- A small shade on a robot's painted cover, behind its front laser scanner. Light from lamps overhead should not glare off the cover at the level of the scanner's window.
- Heights are above the floor. The window is 70 mm wide and 23 mm high, and its top edge is at 200. With light falling at 45°, the shadow must reach below that edge.
- The cover's nose behind it leans back 5°. In plan it is flat for 40 mm and then curves away at a radius of 80 mm. Its top is at 212. The edge there is bevelled at 40° from about 208 up, and both creases of the bevel are rounded at 5 mm.
- The scanner's cap ends 22 mm in front of the nose, and the scanner passes through an opening there when the cover is lifted off.
- Nobody holds or loads it. 120 a year.

The back must follow a leaning, curved nose, and only 120 are needed, so I print it in PA12 and bond it on.

It sticks out 8 mm, with a flat underside at height 204.5. Light at 45° then leaves about 7 mm of the nose in shadow, down to height 197, which is below the window's top edge. Lower down, the nose beside the window stays lit, but it leans back 5° and so throws this light down at 35°. Over the 34 mm to the window that is a fall of 24 mm, from 197 to 173, and the window ends at 177. Only what the paint scatters still reaches it. A width of 70 mm matches the window. The tip stays nearly 14 mm from the scanner's cap.

From the tip the front slopes back to 4 mm at the top, 5 mm higher, measured from the line of the nose below its bevel, so the lip stays thick at its root.

The lowest 1 mm of the back is a land that sits almost against the paint and sets the position. Above it the back is relieved by 0.15 mm for adhesive.

The model, in CadQuery:

```python
"""Brow. A lip on the hump's nose that keeps lamps overhead out of the front scanner."""

from math import cos, radians, sin, tan
import cadquery as cq

CLEARANCE, BASE_T = 25, 5
RIM_Z = CLEARANCE + BASE_T
HALF_L = 316
HALF_W = 240
END_DECK_Z, HUMP_Z = 170, 212
DRAFT, HUMP_DRAFT, EDGE_R = 2, 5, 5
CORNER_X, CORNER_R, SLANT, SLANT_R = 242, 50, 20, 60
SLANT_D = CORNER_X * cos(radians(SLANT)) + (HALF_W - CORNER_R) * sin(radians(SLANT)) + CORNER_R
BEVEL = 40  # slope of the shoulder
SHOULDER_Z = 206  # level round the nose
NOSE_X, VEE, VEE_X, VEE_R, NOSE_R = 184.5, 62, 48, 55, 80
BROW_Z, BROW_H, BROW_OUT = 204.5, 5, 8
BROW_W, BROW_LAND, BROW_GAP, BROW_BED = 70, 1, 0.05, 0.15  # it sits on a land


def way(angle):
    return cq.Vector(cos(radians(angle)), sin(radians(angle)), 0)


def block(x0, x1, y0, y1, z0, z1):
    return cq.Workplane().box(x1 - x0, y1 - y0, z1 - z0, centered=False).translate((x0, y0, z0))


def lean(z, angle=DRAFT, foot=RIM_Z):
    return (z - foot) * tan(radians(angle))


def plan(sides, radii, z):
    """A level outline, the same on both sides of the centre line. sides: (direction, distance) from the rear to the front; radii: the corners between them."""
    sides = [*sides, *[(360 - a, d) for a, d in sides[-2:0:-1]]]
    arcs = []
    for (a, d), (b, e), r in zip(sides, sides[1:] + [(360, sides[0][1])], [*radii, *radii[::-1]]):
        centre = (way(b - 90) * (d - r) + way(a + 90) * (e - r)) * (1 / sin(radians(b - a))) + cq.Vector(0, 0, z)
        arcs.append([centre + way(t) * r for t in (a, (a + b) / 2, b)])
    edges = []
    for p, q in zip(arcs, arcs[1:] + arcs[:1]):
        edges += [cq.Edge.makeThreePointArc(*p), cq.Edge.makeLine(p[2], q[0])]
    return cq.Wire.assembleEdges(edges)


def vee_sides(z, inset):
    t, steep = inset + lean(z), inset + lean(z, HUMP_DRAFT, END_DECK_Z)
    vee = cq.Vector(-VEE_X, HALF_W - VEE_R - lean(END_DECK_Z), 0).dot(way(90 + VEE)) + VEE_R
    return [(90, HALF_W - t), (90 + VEE, vee - steep), (180, NOSE_X - steep)], [VEE_R - inset, NOSE_R - inset]


def hump_plan(z, inset=0):
    """The body with its front swept back to a V, out of the front scanner's view."""
    t = inset + lean(z)
    sides, radii = vee_sides(z, inset)
    return plan([(0, HALF_L - t), (SLANT, SLANT_D - t), *sides], [SLANT_R - t, CORNER_R - t, *radii], z)


def over_bevel():
    """All that lies above the bevel which rises inward from the shoulder line round the nose."""
    wall = hump_plan(END_DECK_Z)
    spots, ups = [], []
    for k in range(80, 111):
        u = -0.1 + 0.56 * k / 110  # fraction of the way round the outline
        p, along = wall.positionAt(u), wall.tangentAt(u)
        out = cq.Vector(along.y, -along.x, 0)
        spots.append(cq.Vector(p.x, p.y, SHOULDER_Z) + out * lean(END_DECK_Z, foot=SHOULDER_Z))
        ups.append(cq.Vector(0, 0, tan(radians(BEVEL))) - out)
    rails = [
        cq.Edge.makeSpline([p + up * reach for p, up in zip(spots, ups)], parameters=[float(k) for k in range(len(spots))])
        for reach in (-8, 34)
    ]
    return cq.Workplane(obj=cq.Solid.extrudeLinear(cq.Face.makeRuledSurface(*rails), cq.Vector(0, 0, 120)))


def half_nose():
    """One side of the hump's nose as a solid, with the crease under its bevel rounded."""
    hump = cq.Solid.makeLoft([hump_plan(RIM_Z - 10), hump_plan(HUMP_Z)], True)
    return (
        cq.Workplane(obj=hump)
        .intersect(block(-200, -140, 0, 50, 190, 220))
        .cut(over_bevel())
        .edges(cq.selectors.BoxSelector((-200, -1, 207), (-140, 51, 209), boundingbox=True))
        .fillet(EDGE_R)
    )


nose = half_nose()
lip = cq.Solid.makeLoft([hump_plan(BROW_Z, -BROW_OUT), hump_plan(BROW_Z + BROW_H, BROW_H - BROW_OUT - 1)], True)
bed = nose.translate((-BROW_BED, 0, BROW_BED)).intersect(block(-200, -130, -1, BROW_W, BROW_Z + BROW_LAND, 220))

result = (
    cq.Workplane(obj=lip)
    .intersect(block(-200, -150, 0, BROW_W / 2, 190, 220))
    .cut(nose.translate((-BROW_GAP, 0, 0)))
    .cut(bed)
    .mirror("XZ", union=True)
)
```
